A robot's spring balancer needs a carrier on the turning frame. Measure back from the frame's vertical pad (x), sideways from the balancer's centre plane (y, positive to the left as one faces forward) and up from the pad's lower edge (z), in mm. The pad spans y −85 to 155 and z 0 to 78. It has M16 threads at y, z = (−62, 57), (−62, 22), (2, 22), (68, 22), (132, 22) and (132, 57), and 12 mm dowels standing at (−25, 54) and (95, 54).

The balancer swings about a cross axis at x 107, z 314, with its rod pointing forward, from 8° down to 32° up. It pulls the carrier along the rod with up to 33 kN, most when raised. Its body has a radius of 173, or 195 from 100 behind the axis, and its side bosses end at y ±188. Two pins carry it: 49.95 mm shanks from y ±188 to ±242, then 84 mm heads to ±252. Their inner ends sit in the balancer's needle bearings, centred at y ±176.5, and each shank has a 10.5 mm dimple on top at y ±218 for a set screw. Workshop dust and splashes; 1,500 a year.

Two ears on one foot, hollowed round a swinging cylinder, suit a sand casting, and ductile iron takes the pull. Each ear holds its pin in a 50 mm bore, 52 mm long: 16.5 kN / (50 × 52) = 6.3 MPa on average. The load acts 39.5 mm inward of the bore's middle, which adds 6 × 16.5 kN × 39.5 / (50 × 52²) = 29 MPa at the inner end; ductile iron bears these 35 MPa easily. Bosses on the inner sides end at ±190, 2 mm clear of the balancer, and an 86 mm recess takes the pin's head. An M10 thread from above lets a set screw hold the pin.

With the balancer raised, 28 kN forward and 17 kN upward tip the foot about the pad's top edge with 28 × 0.236 + 17 × 0.107 = 8.4 kN m. The four lower screws take about 35 kN each, well under the 130 kN or so of an M16 tightened in grade 12.9.

The hollow leaves the balancer about 5 mm or more over its whole swing. One dowel gets a reamed hole, the other a slot 12.02 mm wide that points at it, so scatter in their distance can't bind.

CAD program (FreeCAD, mm):

```python
"""Cradle. Here x points forward, y to the left and z up: the pad lies at x -242 with its lower edge at z 324, and the balancer's centre plane is y -190."""

import math
import FreeCAD as App
import Part
from FreeCAD import Vector

SHOULDER_X, SHOULDER_Z = 320, 780
ARM_FORWARD = 80  # the upper end of axis 2's range
STOCK = 4  # on machined faces of castings
LEAD_IN = 0.8
SLOT_PLAY, SLOT_ROOM = 0.02, 1  # round the second of two dowels: across its slot, and each way along it
X, Y, Z = Vector(1, 0, 0), Vector(0, 1, 0), Vector(0, 0, 1)
AXES = {"x": X, "y": Y}

BALANCER_Y = -190
PIVOT = Vector(-349, BALANCER_Y, 638)
CRANK = (-223, -56)  # the rod's pin on the lower arm
CRADLE_X, EAR_IN, EAR_OUT = -242, 190, 252
CRADLE_FOOT = (-275, -35, 324, 402)  # y and z of the bolted face
BOLT_GRIP, BOLT_CLEARANCE, BOLT_HEAD = 42, 17.5, 24  # M16, ISO 4762
CRADLE_BOLTS = [(-252, 381), (-252, 346), (-188, 346), (-122, 346), (-58, 346), (-58, 381)]
CRADLE_DOWELS = [(-215, 378), (-95, 378)]
DOWEL_D, DOWEL_DEPTH = 12, 18
CAN_R = 173
CAN_REAR = -162
CAN_FLANGE_R = 195
PIVOT_HEAD = 84
PIVOT_SHANK = 50
PIVOT_SCREW = 218


def spot(axis, level, u, v):
    """The point at that level along an axis; u and v are the two other coordinates, in the order x, y, z."""
    return Vector(level, u, v) if axis == "x" else Vector(u, level, v)


def section(axis, level, points):
    """A face inside straight lines and corner arcs; each corner is (u, v, radius)."""
    bends = []
    for before, here, after in zip(points[-1:] + points, points, points[1:] + points[:1]):
        p = spot(axis, level, *here[:2])
        if len(here) < 3:
            bends.append((p, None, p))
            continue
        radius = here[2]
        a = (spot(axis, level, *before[:2]) - p).normalize()
        b = (spot(axis, level, *after[:2]) - p).normalize()
        half = a.getAngle(b) / 2
        reach = radius / math.tan(half)
        middle = p + (a + b).normalize() * (radius / math.sin(half) - radius)
        bends.append((p + a * reach, middle, p + b * reach))
    edges = []
    for (start, middle, end), following in zip(bends, bends[1:] + bends[:1]):
        if middle is not None:
            edges.append(Part.Arc(start, middle, end).toShape())
        if (following[0] - end).Length > 1e-6:
            edges.append(Part.makeLine(end, following[0]))
    return Part.Face(Part.Wire(edges))


def slab(axis, low, high, points, edge=0):
    """An outline extruded between two levels, its two rims rounded by edge."""
    along = AXES[axis]
    solid = section(axis, low, points).extrude(along * (high - low))
    if edge:
        rims = [e for e in solid.Edges if not low + 0.1 < e.CenterOfMass.dot(along) < high - 0.1]
        solid = solid.makeFillet(edge, rims)
    return solid


def both(side):
    return [(BALANCER_Y + y, *rest) for y, *rest in side] + [(BALANCER_Y - y, *rest) for y, *rest in side[::-1]]


# the casting
right, left, low, high = CRADLE_FOOT
foot = [(right, high - 20, 30), (right, low, 8), (left, low, 8), (left, high + 20, 30)]
half = [(EAR_OUT - 2, 500, 70), (EAR_OUT - 2, 720), (EAR_IN + 3, 720), (EAR_IN + 3, 540, 120), (90, 446, 120)]
cradle = slab("y", BALANCER_Y - EAR_OUT + 3, BALANCER_Y + EAR_OUT - 3,
              [(CRADLE_X + 30, 290), (CRADLE_X + 30, 380, 14), (-256, 412, 30), (-258, 590, 120), (-312, 702, 56),
               (-420, 702, 62), (-396, 510, 200), (-388, 425, 40), (-262, 290)], edge=12)
cradle = cradle.common(slab("x", -440, CRADLE_X + STOCK, foot + both(half))).removeSplitter()

# room for the cylinder, with the arm fully forward
arm = App.Placement(Vector(SHOULDER_X, 0, SHOULDER_Z), App.Rotation(Y, ARM_FORWARD))
pin = arm.multVec(Vector(CRANK[0], 0, CRANK[1])) - PIVOT
slope = math.atan2(pin.z, pin.x) + math.radians(1)
line = Vector(math.cos(slope), 0, math.sin(slope))
flange_r, can_r = CAN_FLANGE_R + 6, CAN_R + 8
flange_end, can_start = CAN_REAR + 48, CAN_REAR + 80
room = Part.makeCylinder(flange_r, flange_end + 230, PIVOT - line * 230, line).multiFuse([
    Part.makeCone(flange_r, can_r, can_start - flange_end, PIVOT + line * flange_end, line),
    Part.makeCylinder(can_r, 200 - can_start, PIVOT + line * can_start, line)])
room = room.common(Part.makeBox(500, 2 * EAR_IN - 20, 400, Vector(-600, BALANCER_Y - EAR_IN + 10, 250)))
cradle = cradle.cut(room).removeSplitter()

bosses = [Part.makeCylinder(38, 10, PIVOT + Y * side * EAR_IN, Y * side) for side in (1, -1)]
cradle = cradle.multiFuse(bosses).removeSplitter()
cradle = cradle.cut(slab("x", -368, -280, both([(EAR_IN + 26, 590, 14), (EAR_IN + 26, 520, 60), (95, 406, 60)]), edge=8))
head_x = CRADLE_X - BOLT_GRIP
cradle = cradle.cut([Part.makeCone(17, 14.5, head_x - STOCK + 450, Vector(-450, y, z), X) for y, z in CRADLE_BOLTS])
cradle = cradle.removeSplitter()

# milled faces and bores
pad = [(BALANCER_Y - 190, 306, 10), (BALANCER_Y + 190, 306, 10), (BALANCER_Y + 190, 440, 10), (BALANCER_Y - 190, 440, 10)]
seats = [slab("x", CRADLE_X, CRADLE_X + STOCK + 0.5, pad)]
for side in (1, -1):
    out = Y * side
    shank_r, floor = PIVOT_SHANK / 2, EAR_OUT - 10
    seats += [
        Part.makeCylinder(PIVOT_HEAD / 2 + 1, 8.5, PIVOT + out * floor, out),
        Part.makeCylinder(shank_r, floor - LEAD_IN - EAR_IN + 1, PIVOT + out * (EAR_IN - 1), out),
        Part.makeCone(shank_r, shank_r + LEAD_IN, LEAD_IN, PIVOT + out * (floor - LEAD_IN), out)]
seats += [Part.makeCylinder((BOLT_HEAD + 3) / 2, STOCK + 1.5, Vector(head_x, y, z), -X) for y, z in CRADLE_BOLTS]

# For two dowels that stand in the other piece: a reamed hole locates, and a slot that points at it clocks.
dowel_x = CRADLE_X - DOWEL_DEPTH
y, z = CRADLE_DOWELS[1]
r = (DOWEL_D + SLOT_PLAY) / 2
a, b = Vector(dowel_x, y - SLOT_ROOM, z), Vector(dowel_x, y + SLOT_ROOM, z)
slot = Part.Wire([
    Part.makeLine(a - Z * r, b - Z * r),
    Part.Arc(b - Z * r, b + Y * r, b + Z * r).toShape(),
    Part.makeLine(b + Z * r, a + Z * r),
    Part.Arc(a + Z * r, a - Y * r, a - Z * r).toShape()])
seats.append(Part.Face(slot).extrude(X * (DOWEL_DEPTH + 0.5)))
piece = cradle.cut(seats).removeSplitter()

# drilled holes
holes = [Part.makeCylinder(BOLT_CLEARANCE / 2, BOLT_GRIP + 1, Vector(head_x - 0.5, y, z), X) for y, z in CRADLE_BOLTS]
dowel = Vector(dowel_x, *CRADLE_DOWELS[0])
holes += [
    Part.makeCylinder(DOWEL_D / 2, DOWEL_DEPTH + 0.5, dowel, X),
    Part.makeCone(DOWEL_D / 2, 0, 0.3 * DOWEL_D, dowel, -X)]
# M10, open to the pivot's bore
holes += [Part.makeCylinder(5, 44.5, PIVOT + Y * side * PIVOT_SCREW + Z * (64 - 44)) for side in (1, -1)]

result = piece.cut(holes).removeSplitter()
Part.show(result)
```
